The left side of a welding robot's forearm, seen from the elbow toward the wrist, holds a belt drive that must be closed against spatter and fume. The drive stands up to 6.5 mm proud of the forearm's milled rim, and the cover may reach 24 mm from that rim. Take x along the forearm from the elbow axis and z upward, with the wrist pivot at x 640, z 0. Ten M4 threads lie at about (316, 98), (416, 94), (516, 76), (612, 59), (687, −6), (591, −34), (487, 0), (386, 21), (301, −3) and (275, 41), each 6 mm inside the rim's edge. A 1.5 mm rubber gasket between rim and cover is to be squeezed to 1.2 mm. The cover gets knocked by fixtures, is taken off to set the belts, and is needed 400 times a year.

The lid needs depth, a curved outline and enough stiffness to press a gasket evenly between ten screws. Sand casting in A356 gives all three in one piece, and at 400 a year a pattern costs far less than a pressing tool.

The wall is 4 mm, with a rim 6.8 mm deep round it. On the squeezed gasket the inner face lies 8 mm from the forearm, which clears the drive by 1.5 mm. The outer face lies at 12 mm, half of what is allowed.

The outline keeps 6 mm outside the screw line. A boss at each thread stands as deep as the rim, so tightening a screw can't bend the wall. The M4 heads sink into the wall and lie flush, where a clamp can't catch them. Sides have 3° of draft outside and 2° inside. The rim is milled flat for the gasket, as is the spot on the top edge where the gate was.

The part in build123d (millimetres):

```python
"""Far cover, for the forearm's left side: drawn as the right side's near cover, then mirrored.
x is the brief's, and z runs outward from the wall's inner face, 8 mm outside the forearm's rim.
Up to the mirror y is the brief's z, upward; the mirror changes its sign, so in the finished part y runs downward."""

import functools
import math
from build123d import *

STOCK = 3  # usual machining stock on the robot's castings; this cover's rim carries 2
DRAFT = 1.5
CLEARANCE = {3: 3.4, 4: 4.5, 5: 5.5, 6: 6.6, 8: 9, 10: 11, 16: 18}
COUNTERBORE = {3: 6.5, 4: 8, 5: 10, 6: 11, 8: 15, 10: 18, 16: 32}
FAR = (0, 1, 0)
FRONT = (1, 0, 0)
OVER = Rot(180, 0, 0)


def at(point, way):
    """A place on a face, with its z along that way."""
    return Location(Plane(point, FAR if way[0] else FRONT, way))


def rounded(*corners):
    """An anticlockwise outline of (x, y, radius) corners, as the circles that it runs round; hollow ones have a negative radius."""
    circles = []
    for k, (x, y, radius) in enumerate(corners):
        a, b = ((Vector(*corners[i % len(corners)][:2]) - Vector(x, y)).normalized() for i in (k - 1, k + 1))
        centre = Vector(x, y) + (a + b) * (radius / abs(a.cross(b).Z))
        circles.append((centre.X, centre.Y, math.copysign(radius, b.cross(a).Z)))
    return circles


def oblong(x0, x1, y0, y1, radius):
    return rounded((x0, y0, radius), (x1, y0, radius), (x1, y1, radius), (x0, y1, radius))


def tangents(circles, inset=0):
    """The straight runs of such an outline."""
    runs = []
    for (x0, y0, r0), (x1, y1, r1) in zip(circles, circles[1:] + circles[:1]):
        way = math.atan2(y1 - y0, x1 - x0) + math.asin((r0 - r1) / math.hypot(x1 - x0, y1 - y0))
        out = Vector(math.sin(way), -math.cos(way))
        runs.append((Vector(x0, y0) + out * (r0 - inset), Vector(x1, y1) + out * (r1 - inset)))
    return runs


def contour(circles, inset=0):
    runs, edges = tangents(circles, inset), []
    for (a, b), (c, _) in zip(runs, runs[1:] + runs[:1]):
        edges += [Edge.make_line(a, b), Edge.make_tangent_arc(b, b - a, c)]
    return Wire(edges)


def on_rim(circles, inset, *points):
    """The spots nearest to these points that lie so far inside an outline."""
    rim = contour(circles, inset)
    return [tuple(rim.closest_points(Vector(point))[0])[:2] for point in points]


def slab(circles, plane, height, back=0, inset=0, edge=0, draft=DRAFT):
    """An outline drawn out of its plane by height, and backward by back, with draft both ways and rounded edges."""
    solid = Solid.make_loft([contour(circles, inset + abs(z) * math.tan(math.radians(draft))).moved(Pos(0, 0, z)) for z in sorted({-back, 0, height})], ruled=True)
    if not draft:
        solid = Solid.extrude(Face(contour(circles, inset).moved(Pos(0, 0, -back))), (0, 0, back + height))
    if edge:
        rims = solid.edges().group_by(Axis.Z)
        solid = solid.fillet(edge, [*(rims[-1] if height else []), *(rims[0] if back else [])])
    return solid.moved(Location(plane))


def turned(section):
    """A half section of (r, z) or (r, z, corner radius), turned about z."""
    with BuildPart() as part:
        with BuildSketch(Plane.XZ) as half:
            with BuildLine():
                Polyline(*[point[:2] for point in section], close=True)
            make_face()
            for r, z, radius in (point for point in section if len(point) > 2):
                fillet(half.vertices().sort_by_distance((r, z, 0))[0], radius)
        revolve(axis=Axis.Z)
    return part.part


def post(diameter, height, edge=2, draft=DRAFT):
    """A round boss or pocket with draft, standing on z = 0."""
    top = diameter / 2 - height * math.tan(math.radians(draft))
    return turned([(0, 0), (diameter / 2, 0), (top, height, edge), (0, height)])


def put(solid, places, mode=Mode.ADD):
    add([place * solid for place in places], mode=mode)


def counterbored(places, size, grip, above):
    """Screw holes; the places are the seats of the heads."""
    head, shank = COUNTERBORE[size] / 2, CLEARANCE[size] / 2
    put(turned([(0, above), (head, above), (head, 0), (shank, 0), (shank, -grip - 1), (0, -grip - 1)]), places, Mode.SUBTRACT)


def faced(place, circles=None, above=STOCK + 1, inset=0):
    """Takes the stock off a face: within an outline, or all that stands above it."""
    put(slab(circles or oblong(-900, 900, -900, 900, 10), Plane.XY, above, inset=inset, draft=0), [place], Mode.SUBTRACT)


GASKET_GAP = 1.2
FORK_OUT = 76
COVER_Y = 88
COVER_WALL = 4
COVER = [(286, 10, 18), (310, 12, 22), (372, -42, -57), (390, -185, -200), (638, 3, 56), (385, -16, 120), (312, 62, 42)]
COVER_RIM, COVER_BOSS, COVER_TOP = 6, 6, 103.5
COVER_SPOTS = on_rim(COVER, COVER_RIM, (316, 98), (416, 94), (516, 76), (612, 58), (688, -6), (591, -33), (487, 0), (386, 21), (301, -3), (275, 41))
COVER_GRIP = COVER_Y - COVER_WALL - FORK_OUT - GASKET_GAP


def bay(depth, wider=0):
    """The room inside the rim of a forearm cover, less its screw bosses; it sinks from z = 0."""
    with BuildPart() as room:
        add(slab(COVER, Plane.XY, 0, depth, inset=COVER_RIM - wider, edge=2, draft=2))
        put(post(2 * COVER_BOSS + 2 * depth * math.tan(math.radians(2)), depth + 2, 0.5, 2), [Pos(x, y, -depth - 1) for x, y in COVER_SPOTS], Mode.SUBTRACT)
    return room.part


@functools.cache
def cover_casting():
    """The near cover; its inner face is z = 0."""
    with BuildPart() as cover:
        add([slab(COVER, Plane.XY, COVER_WALL, edge=3.5, draft=3), slab(COVER, Plane.XY, 0, COVER_GRIP + 2, draft=3)])
        add(Pos(0, 0, -COVER_GRIP - 3) * bay(COVER_GRIP + 3, 0.5).mirror(Plane.XY), mode=Mode.SUBTRACT)
    return cover.part


@functools.cache
def make_near_cover():
    with BuildPart() as cover:
        add(cover_casting())
        faced(Pos(0, 0, -COVER_GRIP) * OVER)
        faced(at((0, COVER_TOP, 0), FAR))  # where the gate was
        counterbored([Pos(x, y) for x, y in COVER_SPOTS], 4, COVER_GRIP, COVER_WALL + 1)
    return cover.part


with BuildPart() as cover:
    add(make_near_cover())
    mirror(about=Plane.XZ, mode=Mode.REPLACE)

result = cover.part
```
